A robot vacuum's right drive wheel hangs on a swinging gear case. Design the case's cover, on the side toward the robot's middle.

Positions are ahead of and above the wheel axle; depths run from the case's rim into the case. The rim wraps circles of radius 23.2 at the axle, 4.5 at (−20, 17), 19.4 at (28, 18.2), 14.5 at (47.5, 18.2) and 7 at (66, −7). Screw pilots of 1.75 lie at (50, −5), (9, 23.4) and (−20, 17).

Steel gear pins of 3 mm stand at (28, 18.2) and (24, −0.8), and end 1 mm outside the rim. The case grips the second; the first needs its hold here. Their gears end 6.6 and 0.9 deep, under tooth forces of up to 16 and 52 N.

The arm swings on a 4 mm pin at (66, −7), beside a wall 3.3 mm outside the rim. A spring pulls rearward with 9.5 N at (69.5, 41.5), 3.8 deep; a switch there is pressed 14.4 deep. 200,000 a year.

Two gear pins and a spring load this cover, so it is injection moulded in 30% glass-filled nylon, as a 2 mm plate that follows the case's rim.

A post 6.4 mm high grips the upper pin in a 2.975 mm bore, 7.4 mm long in all. The lower pin is held in the case, so its bore here is 3.05 mm and bears the end without gripping it. The 52 N act 3.8 mm deep and the case's grip is centred 14.2 mm deep, so about 52 × 10.4 / 14.3 = 38 N land in this bore, or 7.5 MPa on its 1.7 mm of pin, which the nylon carries easily. Both posts stop 0.2 mm short of their gears, which leaves end play.

A lobe of the plate reaches up to the spring and carries a 5.1 mm peg. The spring bends it with 9.5 × 3.8 = 36 N mm, about 3 MPa at the root. The peg is 17 mm long so that the same piece also reaches the switch.

At the pivot a collar 1.1 mm high faces the wall and limits side play; its hole is 4.25 mm for the 4 mm pin. The three screw heads are sunk 1 mm. Posts and peg draw one way and the collar the other, so the mould needs no slides.

The model, in OpenSCAD:

```openscad
// Right wheel cover.
//
// The origin is on the wheel axle; x runs rearward and y up, so what lies ahead has a negative x.
// The case's rim lies on z = -2, and depths run from there toward -z. The left cover, built first, is the mirror image.

$fn = 96;
eps = 0.01;

THIN = 2.0;
DRAFT = 0.6;
PIN_PRESS = 0.025;
PLAY = 0.25;
SMALL_CLEAR_D = 2.5;
ARM_W = 20;
ARM_THRUST = 1.1;
ARM_PIVOT = [-66, -7];
SPRING_PEG = [-69.5, 41.5];
ARM_EAR = [20, 17];
WHEEL_TRAIN = [[0.6, 13, 52], [0.6, 13, 52], [0.8, 12, 48]];  // module, pinion, wheel, from the motor on
WHEEL_TRAIN_ANGLES = [180, 102, 182];  // where each pinion lies from its wheel
ARM_SCREWS = [[-50, -5], [-9, 23.4], ARM_EAR];

function polar(r, angle, about = [0, 0]) = about + r * [cos(angle), sin(angle)];

// The k-th axle of the train, from its output at the origin back to the motor.
function axle(k) =
    k == 0 ? [0, 0] :
    let (i = len(WHEEL_TRAIN) - k, gear = WHEEL_TRAIN[i])
    polar(gear[0] * (gear[1] + gear[2]) / 2, WHEEL_TRAIN_ANGLES[i], axle(k - 1));

WHEEL_AXLES = [for (k = [0 : len(WHEEL_TRAIN)]) axle(k)];

// A disc drawn from z0 to z1, narrowing on the way.
module pad(d, at, z0, z1) {
    h = abs(z1 - z0);
    translate([at[0], at[1], z0])
        mirror([0, 0, z1 < z0 ? 1 : 0])
            cylinder(h = h, r1 = d / 2, r2 = d / 2 - h * tan(DRAFT));
}

// A drafted plate round circles [centre, radius].
module band(circles, z0, z1) {
    hull()
        for (c = circles)
            pad(2 * c[1], c[0], z0, z1, $fn = 192);
}

module holes(d, points, z0, z1) {
    for (p = points)
        translate([p[0], p[1], z0])
            cylinder(h = z1 - z0, d = d);
}

module wheel_cover() {
    second = WHEEL_AXLES[1];
    first = WHEEL_AXLES[2];
    motor = WHEEL_AXLES[3];
    difference() {
        union() {
            band([[WHEEL_AXLES[0], 23.2], [ARM_EAR, 4.5], [first, 19.4], [motor, 14.5], [ARM_PIVOT, 7]], THIN, 0);
            band([[SPRING_PEG, 3.4], [[SPRING_PEG[0] + 14, 12], 12]], THIN, 0);
            pad(6.2, first, THIN, 8.4);
            pad(6.2, second, THIN, 2.7);
            pad(5.1, SPRING_PEG, THIN, ARM_W - 1);  // carries the spring, and works the drop switch
            pad(8, ARM_PIVOT, 0, -ARM_THRUST);
        }
        holes(3 - PIN_PRESS, [first], 1, 9);
        holes(3.05, [second], 0.9, 9);
        holes(SMALL_CLEAR_D, ARM_SCREWS, -eps, THIN + eps);
        holes(4.5, ARM_SCREWS, -eps, 1);
        holes(4 + PLAY, [ARM_PIVOT], -ARM_THRUST - eps, THIN + eps);
    }
}

mirror([0, 0, 1])
    wheel_cover();
```
